This shaft turns a robot's forearm ±200° and leaves a clear 50 mm hole for tool lines. Distances count from its rear face. At 0, a gear hub with an 84 bore takes hold through twelve screws on a 63 circle, and a liner tube of 53 outside is pressed 7 deep into the shaft. From 12 to 64, a harness about 9 thick winds round the shaft in a chamber of 128, then must leave forward through the shaft, plugs first, by a way of 11 × 24. A bearing 80 × 120 × 16 sits from 70 to 86. A flanged sleeve in front enters its last 2 mm, clamps its inner ring, and brings in the forearm's 625 N m of tilt. Peak torque is 216 N m. Dry inside; 1,500 a year.

The harness needs room to wind up, so between its flanges the shaft shrinks to 54, a wall of 2 round the 50 hole. In torsion that wall sees 216,000 / (2π × 26² × 2) = 25 MPa; the tilt enters at the bearing and doesn't cross it. The flanges' outer rims toward the cables have 1.5 chamfers. The cable slot's mouth at 64 has a 1 mm radius along its outer side and ends, because the harness enters the flange there and a sharp steel edge could cut its insulation. The rear flange hides that mouth, so a back-radius cutter rounds it from in front, through the slot. Its inner side lies only 0.1 off the 54 barrel, too near for the cutter, and is deburred by hand.

The rear flange is 84 across and 10 thick, for twelve M4 threads. In front, a flange of 100 ends in a 90 shoulder for the bearing. The journal stops at 83.8, 0.2 short of the sleeve, so that the sleeve clamps the ring and not the shaft.

Eleven M5 on a 68 circle hold the sleeve. Tilt adds 4 × 625 / (11 × 0.068) = 3.3 kN to the worst one, well under its preload. The twelfth place is the cable slot, 11 × 24, milled through journal and flange. A 5 mm dowel sets the angle.

It is turned from 42CrMo4 tube, with the journal and the rear flange's 84 pilot in one chucking so that they run true.

The model, in build123d:

```python
"""Roll shaft."""

import math
from typing import NamedTuple
from build123d import *

PASSAGE = 50  # clear through axes 4 to 6
FIT = 0.02
TIGHT = 0.02
SMALL_TIGHT = 0.008
CLAMP_GAP = 0.2
SHAFT_X = 200
ROOT_X = 286
CHAMBER_X = (212, 264)
SPOOL_X = (210, CHAMBER_X[1])
SPOOL_EDGE, LINER_SEAT, PIN_DEPTH = 1.5, 7, 8
WIRE_R, WIRE_SLOT = 32.6, (11, 24)  # the slot passes the wrist motors' plugs, and lies on +x, which is the robot's left with the forearm at 0 degrees, where the forearm's weight loads the joint least
SPOOL_D = 54
SLOT_ROUND = 1  # at the lead slot's mouth, where the harness enters the flange
SPOOL_CORE = 51  # the barrel is drawn this thin until that mouth is rounded, and is then filled out to SPOOL_D
PITCH = {3: 0.5, 4: 0.7, 5: 0.8, 6: 1, 8: 1.25, 10: 1.5, 12: 1.75}
UP, DOWN, LEFT, RIGHT, AHEAD, BACK = (Vector(v) for v in [(0, 0, 1), (0, 0, -1), (0, 1, 0), (0, -1, 0), (1, 0, 0), (-1, 0, 0)])
FLOOR = Location()


def along(point, way, turn=0):
    """The place at a point whose z points that way."""
    return Plane(point, x_dir=AHEAD if not way.X else UP if way.Y else LEFT, z_dir=way).location * Rot(0, 0, turn)


def polar(radius, angle, centre=(0, 0)):
    return centre[0] + radius * math.cos(math.radians(angle)), centre[1] + radius * math.sin(math.radians(angle))


def circle(d, count, start=0, centre=(0, 0)):
    return [polar(d / 2, start + 360 * k / count, centre) for k in range(count)]


def corners(width, height, centre=(0, 0)):
    return [(centre[0] + a * width / 2, centre[1] + b * height / 2) for a, b in [(-1, -1), (1, -1), (1, 1), (-1, 1)]]


def at_z(z, points):
    return [Vector(x, y, z) for x, y in points]


class Holes(NamedTuple):
    """Like holes. way points out of the metal; sink is a counterbore above the mouth, as diameter and height."""
    points: list
    way: Vector
    d: float
    depth: float
    kind: str = "drill"
    through: bool = True
    sink: tuple = ()
    point: int = 140  # of the drill

    @property
    def sized(self):
        """How deep the full size goes."""
        return self.depth + self.through * (2 * PITCH[self.d] if self.kind == "tap" else 0.5)

    @property
    def pilot(self):
        """Diameter and depth of the drilled hole."""
        if self.kind == "tap":
            return self.d - PITCH[self.d], self.sized + 2 * PITCH[self.d]
        return (self.d - 0.2, self.sized + 1) if self.kind == "ream" else (self.d, self.sized)

    def cutters(self):
        d, depth = self.pilot
        steps = [(0, -depth - d / 2 / math.tan(math.radians(self.point / 2))), (d / 2, -depth)]
        steps += [(d / 2, -self.sized), (self.d / 2, -self.sized)] if d < self.d else []
        steps += [(self.d / 2, 0), (self.sink[0] / 2, 0), (self.sink[0] / 2, self.sink[1]), (0, self.sink[1])] if self.sink else [(self.d / 2, 1), (0, 1)]
        with BuildPart() as hole:
            spin(steps)
        return [along(point, self.way) * hole.part for point in self.points]


class Flat(NamedTuple):
    """An oblong faced pad or pocket, with its floor at at; size is width, height and corner radius."""
    name: str
    at: tuple
    way: Vector
    size: tuple
    depth: float
    turn: float = 0

    @property
    def place(self):
        return along(self.at, self.way, self.turn)

    def cutters(self):
        with BuildPart() as flat:
            extrude(oblong(*self.size), self.depth)
        return [self.place * flat.part]


def machine(features):
    """Cuts seats, flats and holes from the part in hand."""
    add([cutter for feature in features for cutter in feature.cutters()], mode=Mode.SUBTRACT)


def outline(points):
    """A polygon; a third number rounds that corner."""
    with BuildSketch() as sketch:
        Polygon(*[point[:2] for point in points], align=None)
        for x, y, radius in [point for point in points if len(point) == 3]:
            fillet(sketch.vertices().sort_by_distance((x, y, 0))[0], radius)
    return sketch.face()


def oblong(width, height, radius, centre=(0, 0)):
    return outline([(*corner, radius) for corner in corners(width, height, centre)])


def chamfered(profile):
    """The corners of a profile; a third number chamfers that corner."""
    result = []
    for before, corner, after in zip(profile[-1:] + profile, profile, profile[1:] + profile[:1]):
        here = Vector(corner[:2])
        ends = [here + (Vector(other[:2]) - here).normalized() * corner[2] for other in (before, after)] if len(corner) == 3 else [here]
        result += [(end.X, end.Y) for end in ends]
    return result


def spin(profile, place=FLOOR, mode=Mode.ADD):
    """Revolves a profile of radii and heights about the z of a place."""
    revolve(place * (Plane.XZ * outline(chamfered(profile))), place.z_axis, mode=mode)


ROLL_BEARING = (80, 120, 16)
LINER_SEAL = (53, 65, 6)
SLEEVE_POINTS = circle(68, 12)[1:]
SLEEVE_PIN = polar(34, 195)
SHAFT_END = ROOT_X - 2 - CLAMP_GAP  # the seal sleeve's spigot takes the rest of the roll bearing's bore
SPLINE_HUB_CIRCLE = 63


def interference(ring_d):
    return TIGHT if ring_d >= 25 else SMALL_TIGHT


def journal_r(bearing):
    return (bearing[0] + interference(bearing[0])) / 2


def lead_slot(top, depth):
    return Flat("lead slot", (WIRE_R, 0, top - depth), UP, (*WIRE_SLOT, WIRE_SLOT[0] / 2 - 0.1), depth)


ROLL_FLANGE, ROLL_SHOULDER, ROLL_JOURNAL = 84, SPOOL_X[1] - SHAFT_X, (ROOT_X - ROLL_BEARING[2] - SHAFT_X, SHAFT_END - SHAFT_X)
ROLL_SHAFT = [(LINER_SEAL[0] / 2, 0, 0.5), ((ROLL_FLANGE - FIT) / 2, 0, 0.5), ((ROLL_FLANGE - FIT) / 2, SPOOL_X[0] - SHAFT_X, SPOOL_EDGE), (SPOOL_CORE / 2, SPOOL_X[0] - SHAFT_X), (SPOOL_CORE / 2, ROLL_SHOULDER),
              (50, ROLL_SHOULDER, SPOOL_EDGE), (50, ROLL_JOURNAL[0] - 1.5, 0.5), (45, ROLL_JOURNAL[0] - 1.5), (45, ROLL_JOURNAL[0], 0.5), (journal_r(ROLL_BEARING), ROLL_JOURNAL[0]),
              (journal_r(ROLL_BEARING), ROLL_JOURNAL[1], 0.5), (PASSAGE / 2, ROLL_JOURNAL[1], 0.5), (PASSAGE / 2, LINER_SEAT), (LINER_SEAL[0] / 2, LINER_SEAT)]
ROLL_SHAFT_CUTS = [Holes(at_z(0, circle(SPLINE_HUB_CIRCLE, 12, 15)), DOWN, 4, 6.5, "tap", False), Holes(at_z(ROLL_JOURNAL[1], SLEEVE_POINTS), UP, 5, 10, "tap", False),
                   lead_slot(ROLL_JOURNAL[1], ROLL_JOURNAL[1] - ROLL_SHOULDER + 0.5), Holes(at_z(ROLL_JOURNAL[1], [SLEEVE_PIN]), UP, 5, PIN_DEPTH, "ream", False)]
profile = ROLL_SHAFT
cuts = ROLL_SHAFT_CUTS

with BuildPart() as piece:
    spin(profile)
    if cuts:
        machine(cuts)
    fillet(piece.edges().sort_by_distance((WIRE_R + WIRE_SLOT[0] / 2, 0, ROLL_SHOULDER))[0], SLOT_ROUND)  # runs on round the slot's mouth
    spin([(SPOOL_CORE / 2 - 0.25, SPOOL_X[0] - SHAFT_X - 1), (SPOOL_D / 2, SPOOL_X[0] - SHAFT_X - 1),
          (SPOOL_D / 2, ROLL_SHOULDER + SLOT_ROUND), (SPOOL_CORE / 2 - 0.25, ROLL_SHOULDER + SLOT_ROUND)])  # the barrel at its full thickness

result = piece.part
```
